Two connector boxes behind a robot's base need lids, one each, so 3,000 a year. A box is an aluminium profile, 200 x 160 mm outside with 8 mm corner radii and 5 mm walls, open toward the lid. Its four M6 threads, 15 mm deep, lie at ±90 and ±70 mm from the middle. The heads of the box's own fixing screws are sunk below the rim. A bead of liquid gasket goes between rim and lid.

The boxes are screwed to the robot's earthed base. Inside are 400 V motor connections and a circuit board, and outside the robot gets hosed down, so the joint must reach IP65. People open the boxes for service with their bare hands. The lid may stand up to 5 mm proud of the rim, not counting screw heads.

Nothing stands above the rim, so the lid can be flat: one laser-cut piece of DC01 sheet with no bends.

It follows the box's outline, 200 x 160 mm with 8 mm corners. It thus covers the whole rim for the gasket and has no edge that sticks out to catch a hand or a hose. Four 6.6 mm holes match the threads and let the lid settle on its bead.

I take 3 mm sheet. The screws are up to 180 mm apart, and the lid has to press on the gasket between them too; a spray test must confirm it. An M6 x 12 screw still has 9 mm in the thread.

Tumbling breaks the cut edges for bare hands, and powder coating keeps the steel from rusting.

But coating and gasket also insulate the lid: coated all over, it could be made live under a bare hand by a loose 400 V core. So the coating is masked off in a 10 mm circle round each hole on the outside. The screw heads cover these circles and earth the lid through the box's threads. A smear of grease under each head, renewed whenever the lid has been off, keeps the bare steel from rusting.

The box is itself painted and sits on gasket, so its own fixing screws have to earth it to the base. I ask the box's designer to keep paint off the four lid threads and off the 11 mm seats under the heads of those fixing screws, and the base's designer to keep it off the threads that they enter. The lid is surely earthed only if all of these are bare.

CAD program (FreeCAD, mm):

```python
"""Box lid."""

import FreeCAD as App
import Part
from FreeCAD import Vector


def corners(x, y):
    return [(x, y), (-x, y), (-x, -y), (x, -y)]


CLEARANCE = {3: 3.4, 4: 4.5, 5: 5.5, 6: 6.6, 8: 9, 10: 11, 12: 13.5, 16: 17.5}

BOX_W = 200
BOX_H = 160
LID_SHEET = 3
LID_SCREWS = corners(90, 70)

plate = Part.makeBox(BOX_W, BOX_H, LID_SHEET, Vector(-BOX_W / 2, -BOX_H / 2, 0))
plate = plate.makeFillet(8, [e for e in plate.Edges if e.BoundBox.ZLength > LID_SHEET / 2])

# Powder-coated, but for a bare 10 mm circle round each hole on the outside (the top), where the screw heads earth the lid
holes = [Part.makeCylinder(CLEARANCE[6] / 2, LID_SHEET + 2, Vector(x, y, -1)) for x, y in LID_SCREWS]

result = plate.cut(holes)
Part.show(result)
```
